When a copier's fuser unit is pushed home on its drawer, this pin enters a socket in the copier and, with a second pin elsewhere, locates the unit. It stands square on the outer face of a 2 mm steel side plate with a 6.1 mm hole; measured from that face, the socket begins at 5 mm, takes a diameter of 8.5 mm up to 23 mm and 6.5 mm beyond, and ends at 62 mm. It must find the socket from 2 mm off centre and carry 60 N across at 23 mm, and 6,000 are needed a year.

The pin has to lead in, then locate, and stay square in thin sheet. I head it from C10C wire, point it on a lathe and plate it with nickel.

The 6 mm tail passes the plate and is staked into a hollow head of 8.5 mm. A collar of 11 mm, 4.5 mm high, bears on the outer face, so the moment of 60 × 23 = 1.4 N m goes into the sheet over a wider ring than the tail alone offers.

The 8.5 mm body ends at 23 mm and the 6.5 mm shank follows. Bending beside the collar is 60 × 18.5 / 60 mm³ = 18 MPa. The last 11 mm taper to a 2 mm tip, which gives 2.25 mm of lead-in on every side. At 56 mm the tip stays 6 mm short of the socket's end.

CAD program (FreeCAD, mm):

```python
"""Short pin."""

import FreeCAD as App
import Part
from FreeCAD import Vector

PLATE_T = 2
COLLAR_H = 4.5
PIN_COLLAR_D = 11
PIN_BODY_D = 8.5
PIN_SHANK_D = 6.5
PIN_TIP_D = 2
PIN_POINT = 11
SHORT_PIN = (23, 56)
BIG_TAIL = (6, 8.5, 0.7)  # d, head_d, head_h


def staked(tail, blank=False):
    """The tail that passes the plate below z = 0: with its hollow head as staked, or as it is made."""
    d, head_d, head_h = tail
    r = d / 2
    z = -PLATE_T - head_h * ((head_d / d) ** 2 if blank else 1)
    hollow = [(0, z + r / 2), (0.45 * r, z + 0.4 * r), (0.6 * r, z)]
    if blank:
        return [*hollow, (r - 0.3, z), (r, z + 0.3), (r, 0)]
    return [*hollow, (head_d / 2 - 0.2, z), (head_d / 2, z + 0.2), (head_d / 2, -PLATE_T), (r, -PLATE_T), (r, 0)]


def collar(d, h, next_d):
    return [(d / 2, 0), (d / 2, h - 0.3), (d / 2 - 0.3, h), (next_d / 2, h)]


def locating_pin_profile(step, length):
    body, shank = PIN_BODY_D / 2, PIN_SHANK_D / 2
    return [*collar(PIN_COLLAR_D, COLLAR_H, PIN_BODY_D), (body, step - 0.3), (body - 0.3, step), (shank, step), (shank, length - PIN_POINT), (PIN_TIP_D / 2, length), (0, length)]


SHORT_PIN_PROFILE = locating_pin_profile(*SHORT_PIN)
blank = False
profile = staked(BIG_TAIL, blank) + SHORT_PIN_PROFILE

points = [Vector(x, 0, z) for x, z in profile]
face = Part.Face(Part.makePolygon(points + points[:1]))
piece = face.revolve(Vector(0, 0, 0), Vector(0, 0, 1), 360)

result = piece
Part.show(result)
```
